A fixture rolls on balls over a lift platform, and two 20 mm studs hang from it through openings in the deck. This part sits on a stud's lower end, which has an M8 thread, and keeps the fixture from being lifted off. One stud moves up to 30 mm any way from the middle of an 80 mm round hole, in a ring whose underside lies 6 mm above the stud's end. The other also moves 30 mm each way, in a 26 x 86 mm slot of a plate that shifts fore and aft with it, 1.7 mm above the end; there, cross tubes stand 90 mm before and behind the middle. If the fixture catches on a car as the lift sinks, about 1 kN pulls on one stud. The need is 80 a year.

The part has to be wider than the 80 mm hole wherever the stud stands, yet clear the cross tubes. A disc of 100 mm laps the ring by 10 mm all round when centred. Moved 30 mm, it laps deeply on one side, which still holds. Beside the slot it reaches 50 + 30 = 80 mm, 10 mm short of the tubes. Being round, it needs no alignment as the fixture turns.

It is laser-cut from 5 mm S235 with a 9 mm hole for one M8 screw. With 1 kN at the disc's own rim, 40 mm out from the stud, it bends with 40 N m over a width of 98 mm: about 98 MPa. The 1.7 mm and 6 mm gaps stay open in normal use, so the disc does not drag.

The model, in CadQuery:

```python
"""Hold down disc."""

import cadquery as cq

DISC_D = 100
DISC_T = 5
CLEAR = {3: 3.4, 4: 4.5, 5: 5.5, 6: 6.6, 8: 9, 10: 11}

outer = DISC_D
inner = CLEAR[8]

result = (
    cq.Workplane("XY")
    .circle(outer / 2)
    .circle(inner / 2)
    .extrude(DISC_T)
)
```
